Joint between leg and skid for a 10.7 kg drone. Datum: the point where the two axes cross.

The skid is a carbon tube, 12 mm outside, that runs on through the joint. The leg is an aluminium tube, 16 mm outside with a 14.2 mm bore, cut off square 15 mm from the datum. It leans 4.4° along the skid from square. Rubber rings of 19 mm diameter sit on the skid at both sides of the joint and stand on the ground, so the joint itself must not touch it.

A hard landing pushes 270 N up into the leg. Dragging skids add a moment of about 2.4 N m between the two tubes, fore and aft. The joint sees mud and water, and it is in plain view. All four on an aircraft should be the same piece: 400 a year. We would rather not machine it.

A leaning branch on a sleeve is awkward to hold for machining, and 400 a year pays for a wax die. So it is investment-cast in A356, tumbled, and bonded as cast.

The sleeve is 16 mm across, so with the rings unsqueezed it stands 1.5 mm above the ground. It is 22 mm long. Over that length the 2.4 N m presses the bond with 6 × 2,400 / (12 × 22²) = 2.5 MPa, which epoxy takes easily. The bore is 12.3 mm, for a 0.15 mm glue line.

The branch ends in a plug, 13.8 mm thick and 18 long, that enters the leg with 0.2 mm of glue all round. A 16 mm shoulder meets the tube's end flush.

The branch is cored right through to the sleeve, to save weight and avoid a thick lump. The core tapers by 4.5° a side, just more than the branch leans, so its slide can pull out square to the skid. The plug's wall is about 1.6 mm just behind the bevel at its end.

CAD program (OpenSCAD, mm):

```openscad
// Skid tee.

$fn = 96;
eps = 0.01;

GLUE_LINE = 0.2;  // round the plug, in the leg's bore
LEG_D = 16;
LEG_WALL = 0.9;
LEG_LEAN = 4.5;
KNEE = 35;
BOW = 42;
SKID_D = 12;
TEE_D = 16;
TEE_L = 22;
TEE_NECK = 15;
TEE_PLUG = 18;
TEE_PLUG_D = LEG_D - 2 * LEG_WALL - 2 * GLUE_LINE;  // plug and bore are bonded as cast
TEE_BORE = SKID_D + 0.3;
TEE_LEAD = 0.4;
TEE_HOLLOW = 10.8;  // at the plug's end; it tapers by more than the branch leans, so that its core draws square to the skid
TEE_DRAFT = 4.5;
LEG_SLOPE = KNEE + BOW;
TEE_SKEW = asin(sin(LEG_SLOPE) * sin(LEG_LEAN));
EDGE_BREAK = 0.5;

// A solid of revolution about z from its half section, as [radius, z].
module turned(outline) {
    rotate_extrude() polygon(outline);
}

// The skid runs along x; the branch leans with the leg and plugs into it.
module tee_body() {
    plug = TEE_PLUG_D / 2;
    top = TEE_NECK + TEE_PLUG;
    r = TEE_D / 2;
    end = TEE_L / 2;

    rotate([0, 90, 0])
        turned([
            [0, -end], [r - EDGE_BREAK, -end], [r, EDGE_BREAK - end],
            [r, end - EDGE_BREAK], [r - EDGE_BREAK, end], [0, end]
        ]);
    rotate([0, TEE_SKEW, 0])
        turned([
            [0, 0], [plug, 0], [LEG_D / 2, TEE_NECK - 4], [LEG_D / 2, TEE_NECK],
            [plug, TEE_NECK], [plug, top - 1], [plug - EDGE_BREAK, top], [0, top]
        ]);
}

// Runs through the branch into the skid's bore.
module tee_hollow() {
    mouth = TEE_HOLLOW / 2;
    top = TEE_NECK + TEE_PLUG;

    rotate([0, TEE_SKEW, 0])
        cylinder(
            h = top + eps,
            r1 = mouth - top * tan(TEE_DRAFT),
            r2 = mouth + eps * tan(TEE_DRAFT)
        );
}

module skid_bore() {
    bore = TEE_BORE / 2;
    end = TEE_L / 2;
    lip = bore + TEE_LEAD + eps;

    rotate([0, 90, 0])
        turned([
            [0, -end - eps], [lip, -end - eps], [bore, TEE_LEAD - end],
            [bore, end - TEE_LEAD], [lip, end + eps], [0, end + eps]
        ]);
}

difference() {
    tee_body();
    tee_hollow();
    skid_bore();
}
```
